A rubber diaphragm drives this part down to open a compressor's suction valve; a spring sends it back.

All depths are below the diaphragm's underside:
- Diaphragm: 1 mm rubber, free over 30 mm. With 8 bar above it, the part must receive about 393 N, which means an effective width of 25 mm (the mean of the free width and this part's top).
- Housing: a chamber 30 mm wide and 6.4 mm deep, then a 12 mm H7 guide down to 22 mm.
- It pushes a steel plate whose top rests at 42.2 mm. The plate has a 9.2 mm hole and needs centring.
- Under the plate is a spring with a 9.8 mm bore, and a fixed screw end at 50.5 mm.
- Travel: 2 mm. The part must not strike housing or screw.
- Warm, oily air, little lubrication, 200,000 strokes.
- Quantity: 2,000 a year.

The stem slides in an iron bore with little oil, so I turn it from brass, which runs on iron without seizing and cuts quickly.

A 20 mm head with a 30 mm free diaphragm gives the 25 mm effective width: 491 mm² × 0.8 = 393 N. The head is 4 mm thick, so 2.4 mm of chamber lies below it and 0.4 mm is left after the stroke. Its upper edge has a 1.5 mm radius, because the rubber bends over it.

The stem is 11.94 mm wide, 0.06 mm under the guide, and ends at 42.2 mm in a flat face that pushes the plate. The ring of contact is 45 mm², so the full force presses it with under 9 MPa.

A 9 mm pin, 4.5 mm long, centres the plate and enters the spring. At full travel it stays 1.8 mm off the screw. A 1 mm chamfer leads it in. Stem, pin and stop face are turned in one chucking to keep them true.

The part in build123d (millimetres):

```python
"""Piston."""

from build123d import *

EDGE_R = 1.5
BOSS_Z = 44.5
SUCTION_LEDGE = 13.5
LEAD_IN = 1
GASKET_T = 0.5
BODY_H = 35
PISTON_D, PISTON_T, STEM_D, PIN_D, PIN_L = 20, 4, 11.94, 9, 4.5
FINGER_H = 23
FINGER_GAP = 0.8
SUCTION_Z = SUCTION_LEDGE + GASKET_T
CAP_Z = BOSS_Z + GASKET_T
FINGER_Z = SUCTION_Z + FINGER_GAP + FINGER_H
DIAPHRAGM_Z = CAP_Z + BODY_H
PISTON_L = DIAPHRAGM_Z - FINGER_Z
DOWN = (Align.CENTER, Align.CENTER, Align.MAX)

with BuildPart() as piston:
    Cylinder(PISTON_D / 2, PISTON_T, align=DOWN)
    fillet(piston.edges().group_by(Axis.Z)[-1], EDGE_R)
    Cylinder(STEM_D / 2, PISTON_L, align=DOWN)
    Cylinder(PIN_D / 2, PISTON_L + PIN_L, align=DOWN)
    chamfer(piston.edges().group_by(Axis.Z)[0], LEAD_IN)

result = piston.part
```
